- The part takes torque from a gearbox's bronze wheel rim to the machine's shaft, which passes right through it.
- Datum: the wheel's mid-plane; z along the axis.
- Machine shaft: Ø25, key 8 wide, gripped out to z ±60.
- Rim: bore Ø65 H6, 22 wide, centred on z 0, with a through keyway 8 wide and 3.3 deep for a key 8 x 7 x 18.
- Bearings: two tapered rollers, bore 40, width 19, inner rings' backs at z ±26, facing each other.
- Seal lips: Ø40 at z ±51.
- Loads: 125 Nm at 93 rpm either way; 0.74 kN along the axis from the rim, either way; 4.8 kN radial at z 60 or -60.
- It runs in oil at up to 100 °C, and the rim must not shift.
- Make 10,000 a year.

Between a 25 bore and a 65 rim seat lies a stepped, hollow shape. Turned from 72 bar it would lose about two thirds of the metal, so it is sand cast in ductile iron round a core, then turned. Journals and rim seat are ground.

The seat is 0.068 to 0.106 larger than the rim's bore. That grip is estimated at 3.1 kN or more when hot, while 125 Nm asks 3.85 kN at this radius. The key in its closed seat takes the rest. A Ø72 shoulder on one side stops the rim as it is pressed on.

The bore is relieved to Ø29 in the middle, so the machine's shaft slides on 35 at each end. Its key presses with 10 kN / (3 x 70) = 48 MPa. The keyway runs right through for broaching, and its corners leave 3.7 of wall under the journals.

CAD program (FreeCAD, mm):

```python
"""Output shaft."""

import FreeCAD as App
import Part
from FreeCAD import Vector

BEARING = (40, 68, 19, 14.5)
CAGE_R = 30
SHIM = (2 * CAGE_R, 68, 1.5)
JOURNAL_R = BEARING[0] / 2 + 0.009
SHOULDER = 46.5
KEY = 8
KEY_DEEP = 3.3
SHAFT_END, BORE_R = 60, 12.5
RELIEF_R, RELIEF_END, HUB_R, HUB_END = 14.5, 25, 24, SHOULDER - SHIM[2] - BEARING[2]
RIM_HALF = 11
RIM_BORE_R = 32.5
DISC_R, STOP_R, STOP_END = RIM_BORE_R + 0.048, 36, 15  # the rim is pressed on to a stop, H6/u6, and keyed, not cast on
RIM_KEY, KEY_HIGH, KEY_FLOOR = 18, 7, RIM_BORE_R - 4  # DIN 6885 A 8 x 7 x 18


def turned(corners):
    """Revolves corners (r, z) about the z axis."""
    points = [Vector(r, 0, z) for r, z in corners]
    face = Part.Face(Part.makePolygon(points + points[:1]))
    return face.revolve(Vector(0, 0, 0), Vector(0, 0, 1), 360)


def keyway(bore_r, start, end):
    return Part.makeBox(bore_r + KEY_DEEP, KEY, end - start, Vector(0, -KEY / 2, start))


def rim_keyway():
    y, z = KEY / 2, (RIM_KEY - KEY) / 2
    a, b = Vector(KEY_FLOOR, -y, -z), Vector(KEY_FLOOR, -y, z)
    c, d = Vector(KEY_FLOOR, y, z), Vector(KEY_FLOOR, y, -z)
    wire = Part.Wire([
        Part.LineSegment(a, b).toShape(),
        Part.Arc(b, Vector(KEY_FLOOR, 0, RIM_KEY / 2), c).toShape(),
        Part.LineSegment(c, d).toShape(),
        Part.Arc(d, Vector(KEY_FLOOR, 0, -RIM_KEY / 2), a).toShape(),
    ])
    return Part.Face(wire).extrude(Vector(KEY_HIGH, 0, 0))


shaft = turned([
    # outside, upwards
    (BORE_R + 0.5, -SHAFT_END), (JOURNAL_R - 0.5, -SHAFT_END), (JOURNAL_R, 1 - SHAFT_END), (JOURNAL_R, -HUB_END),
    (HUB_R, -HUB_END), (HUB_R, -RIM_HALF - 3), (HUB_R + 3, -RIM_HALF),
    (DISC_R - 0.5, -RIM_HALF), (DISC_R, 1 - RIM_HALF), (DISC_R, RIM_HALF),
    (STOP_R, RIM_HALF), (STOP_R, STOP_END), (HUB_R + 3, STOP_END), (HUB_R, STOP_END + 3),
    (HUB_R, HUB_END), (JOURNAL_R, HUB_END), (JOURNAL_R, SHAFT_END - 1), (JOURNAL_R - 0.5, SHAFT_END),
    # bore, downwards
    (BORE_R + 0.5, SHAFT_END), (BORE_R, SHAFT_END - 0.5), (BORE_R, RELIEF_END), (RELIEF_R, RELIEF_END - 3),
    (RELIEF_R, 3 - RELIEF_END), (BORE_R, -RELIEF_END), (BORE_R, 0.5 - SHAFT_END),
])
shaft = shaft.cut(keyway(BORE_R, -SHAFT_END, SHAFT_END))
shaft = shaft.cut(rim_keyway())

result = shaft.removeSplitter()
Part.show(result)
```
